- Outer half of a folding drone arm, between hinge and motor pod.
- Datum: the hinge's joint face; distances run outward along the arm.
- Hinge sleeve: bore 35.2 mm, from 12 to 60 mm, bonded. Two M3 screws from below, at 24 and 49 mm, set the tube's angle.
- Pod neck: bore 35.1 mm, from 321 mm to a stop at 351 mm. It is pinched round the tube, with one M3 screw from above at 333 mm.
- Load: the rotor lifts with up to 147 N at 397 mm.
- Power leads lie inside in a loose coil and must slide freely, with no screw points in their way.
- Crop chemicals, dust, vibration.
- 1,800 a year, and every gram flies.

Bending is worst where the tube leaves the hinge's sleeve, 60 mm out: 147 N x 337 mm = 49.5 N m. A tube of 35 x 1 mm has a section modulus of 883 mm3, so the stress is 56 MPa. Aluminium 6061-T6 yields at about 276 MPa. The thin wall also leaves the leads a 33 mm bore.

The tube runs from the sleeve's inner stop to the pod's, 351 - 12 = 339 mm. It is sawn to length, drilled in a jig and anodised.

Three 3.2 mm holes take the screws: two below, 12 and 37 mm from the hinge end, and one above, 321 mm from it. All lie inside sleeve or neck, where the joint backs the wall. Each goes through one wall only, so a short screw can end in it and leave the bore free. The sleeve's screws seat 22.5 mm from the tube's axis, so an M3 x 6 ends flush with the bore. The neck's screw seats at 22 mm, and the same length would stand 0.5 mm into the bore: it needs a 0.5 mm washer under its head.

CAD program (build123d, mm):

```python
"""Outer tube, along x, with z up. x = 0 is its hinge end, 12 mm out from the hinge's joint face."""

from build123d import *

ROTOR_R = 815
FOLD_R = 418
TUBE_D = 35
TUBE_WALL = 1
FLANGE_L = 12
SLEEVE_SCREWS = (24, 49)
NECK_STOP = -46
NECK_SCREW_X = -64
OUTER_L = ROTOR_R + NECK_STOP - FOLD_R - FLANGE_L
TO_X = Rot(0, 90, 0)
UP = (Align.CENTER, Align.CENTER, Align.MIN)


def rod(d, z0, z1, mode=Mode.ADD):
    with Locations((0, 0, min(z0, z1))):
        Cylinder(d / 2, abs(z1 - z0), align=UP, mode=mode)


def hole(d, z0, z1):
    rod(d, z0, z1, Mode.SUBTRACT)


def tube(d, wall, length):
    rod(d, 0, length)
    hole(d - 2 * wall, 0, length)


OUTER_HOLES = [x - FLANGE_L for x in SLEEVE_SCREWS]
OUTER_LOCK = OUTER_L + NECK_SCREW_X - NECK_STOP
TUBE_HOLE = 3.2
length = OUTER_L
below = OUTER_HOLES
lock = OUTER_LOCK

with BuildPart() as arm:
    with Locations(TO_X):
        tube(TUBE_D, TUBE_WALL, length)
    with Locations([(x, 0) for x in below]):
        hole(TUBE_HOLE, -TUBE_D, 0)
    with Locations((lock, 0)):
        hole(TUBE_HOLE, 0, TUBE_D)

result = arm.part
```
